Wanted: an endless track belt for an underwater crawler that works on silt, sand and stones. Positions are from the sprocket's axis, in mm; forward and up are positive.

- Sprocket: radius 55, 23 wide, with 12 gullets 12.6 wide whose floors lie at radius 45.2. Plain drums of the same radius flank it.
- The belt's inner face also wraps an idler of radius 51 at (550, 4) and road wheels of radius 49 at (514, -67) and (82, -67).
- Every wheel has two rims with a gap of at least 23 between them; rims reach 47 from the middle.
- Side plates stand 115 apart.
- Torque at the sprocket: 4.9 N m rated, 10 peak, at 81 rpm, both ways.
- It must not stretch in use, and must slip on from the side. For this the idler slides 48 back, toward the sprocket.
- 80 a year, in fresh and salt water.

Grit destroys joints, so the belt is one piece of natural rubber, press moulded round an endless aramid cord that stops it stretching. It is moulded in its running shape.

The path round the wheels measures 1,494 mm inside. Fifty pitches of 30.23 mm fill it and also fit twelve gullets, if the cord lies 2.7 mm under the inner face: 12 × 30.23 / 2π = 57.7 = 55 + 2.7. The cord's depth thus sets the pitch. Small grooves across the inner face, one a pitch, are left by the ribs on which the cord is wound taut.

The web is only 5 mm thick, so it bends easily. Lugs 15 high grip the floor, with 3 mm root radii against cracks. A drive tooth stands under each lug, 8 high and 22 wide, so the teeth also guide the belt between the rims. Peak pull is 10 / 0.0577 = 173 N; on a single tooth that is 1 MPa.

At 112 wide it clears each side plate by 1.5.

To slip on, its teeth must pass over the rims, which takes 2π × 8 = 50 mm of slack. With the idler slid back, the path round the wheels is 57 mm shorter, so they pass.

The model, in CadQuery:

```python
"""Belt. x runs aft and y up from a point on the floor, with the sprocket's axis at (280, 136); z = 0 is the middle of the belt's width.
Names that end in _Y give x, and those that end in _Z give y."""

import math
import cadquery as cq

BELT_W, WEB, LUGS, FIRST_LUG = 112, 5, 50, 14
LUG_H, LUG_BASE, LUG_TIP, LUG_ROOT = 15, 18, 8, 3
TOOTH_H, TOOTH_BASE, TOOTH_TIP, TOOTH_W = 8, 12, 6, 22  # a drive tooth under each lug
CORD_W, CORD_T, WINDING_GROOVE = 100, 1, (2.5, 1.5)  # the cord is wound taut on ribs of the mould's core, which leave a groove at each pitch
ROAD_R, IDLER_R, SPROCKET_R = 49, 51, 55
ROAD_Z, AXIS_Z = ROAD_R + WEB + LUG_H, 136
IDLER_Z = AXIS_Z + SPROCKET_R - IDLER_R
ROAD_Y = (-234, -72, 70, 198)
IDLER_Y = -270
DRIVE_Y = 280
TEETH = 12


def tangents(circles):
    """The outward normal's angle on the straight from each circle to the next, anticlockwise."""
    return [math.atan2(b[1] - a[1], b[0] - a[0]) - math.acos((a[2] - b[2]) / math.dist(a[:2], b[:2])) for a, b in zip(circles, circles[1:] + circles[:1])]


def rim_point(circle, angle, grow=0):
    return (circle[0] + (circle[2] + grow) * math.cos(angle), circle[1] + (circle[2] + grow) * math.sin(angle))


def wrap_round(circles, grow=0):
    """The outline of the inside of a band laid round circles."""
    normals = tangents(circles)
    outline = cq.Workplane("XY").moveTo(*rim_point(circles[0], normals[-1], grow))
    for k, circle in enumerate(circles):
        come, go = normals[k - 1], normals[k]
        middle = come + (go - come) % math.tau / 2
        outline = outline.threePointArc(rim_point(circle, middle, grow), rim_point(circle, go, grow))
        outline = outline.lineTo(*rim_point(circles[(k + 1) % len(circles)], go, grow))
    return outline.close()


BELT_WHEELS = [(IDLER_Y, IDLER_Z, IDLER_R), (ROAD_Y[0], ROAD_Z, ROAD_R), (ROAD_Y[-1], ROAD_Z, ROAD_R), (DRIVE_Y, AXIS_Z, SPROCKET_R)]
BELT_NORMALS = tangents(BELT_WHEELS)
BELT_WRAPS = [(BELT_NORMALS[k] - BELT_NORMALS[k - 1]) % math.tau for k in range(4)]
BELT_RUNS = [math.dist(rim_point(BELT_WHEELS[k], BELT_NORMALS[k]), rim_point(BELT_WHEELS[(k + 1) % 4], BELT_NORMALS[k])) for k in range(4)]
BELT_INSIDE = sum(BELT_RUNS) + sum(wheel[2] * wrap for wheel, wrap in zip(BELT_WHEELS, BELT_WRAPS))
BELT_PITCH = (BELT_INSIDE - math.tau * SPROCKET_R) / (LUGS - TEETH)
CORD = TEETH * BELT_PITCH / math.tau - SPROCKET_R  # depth of the cord, and so of the pitch line, under the inner face


def on_belt(along):
    """A place on the belt's inner face, y pointing outward, at a distance along the pitch line from the top of the idler."""
    for wheel, normal, wrap, run in zip(BELT_WHEELS, BELT_NORMALS, BELT_WRAPS, BELT_RUNS):
        along -= wrap * (wheel[2] + CORD)
        if along <= run:
            angle = normal + min(along, 0) / (wheel[2] + CORD)
            rim = cq.Location((*rim_point(wheel, angle), 0), (0, 0, 1), math.degrees(angle) - 90)
            return rim * cq.Location((-max(along, 0), 0, 0))
        along -= run


def belt_places(count, shift=0):
    """Evenly spaced places round the belt, that many pitches on from the first lug."""
    return [on_belt((FIRST_LUG + (shift + k * LUGS / count) * BELT_PITCH) % (LUGS * BELT_PITCH)) for k in range(count)]


LUG_PLACES = belt_places(LUGS)
GROOVE_PLACES = belt_places(LUGS, 1 / 2)


def tapers(places, width, base, tip, y0, y1):
    """Bars across the belt, each a trapezium from its base at y0 to its tip at y1; its flanks run on past the base, into what it stands on."""
    foot, root = y0 - math.copysign(2, y1 - y0), base + 2 * (base - tip) / abs(y1 - y0)
    outline = [(-root / 2, foot), (root / 2, foot), (tip / 2, y1), (-tip / 2, y1)]
    bar = cq.Workplane("XY").polyline(outline).close().extrude(width / 2, both=True).val()
    return cq.Workplane("XY").pushPoints(places).eachpoint(lambda place: bar.moved(place))


def make_belt_cord():
    inside = wrap_round(BELT_WHEELS, CORD - CORD_T / 2).extrude(CORD_W / 2, both=True)
    return wrap_round(BELT_WHEELS, CORD + CORD_T / 2).extrude(CORD_W / 2, both=True).cut(inside)


lugged = (
    wrap_round(BELT_WHEELS, WEB)
    .extrude(BELT_W / 2, both=True)
    .union(tapers(LUG_PLACES, BELT_W, LUG_BASE, LUG_TIP, WEB, WEB + LUG_H))
)
outline = lugged.faces(">Z").val().outerWire()
outline = outline.offset2D(LUG_ROOT)[0].offset2D(-LUG_ROOT)[0]  # out and back, which rounds the roots of the lugs

belt = (
    cq.Workplane(obj=cq.Solid.extrudeLinear(outline, [], cq.Vector(0, 0, -BELT_W)))
    .cut(wrap_round(BELT_WHEELS).extrude(BELT_W / 2, both=True))
    .cut(tapers(GROOVE_PLACES, BELT_W, *WINDING_GROOVE, 0, CORD - CORD_T / 4))
    .union(tapers(LUG_PLACES, TOOTH_W, TOOTH_BASE, TOOTH_TIP, 0, -TOOTH_H))
    .cut(make_belt_cord())
)

result = belt
```
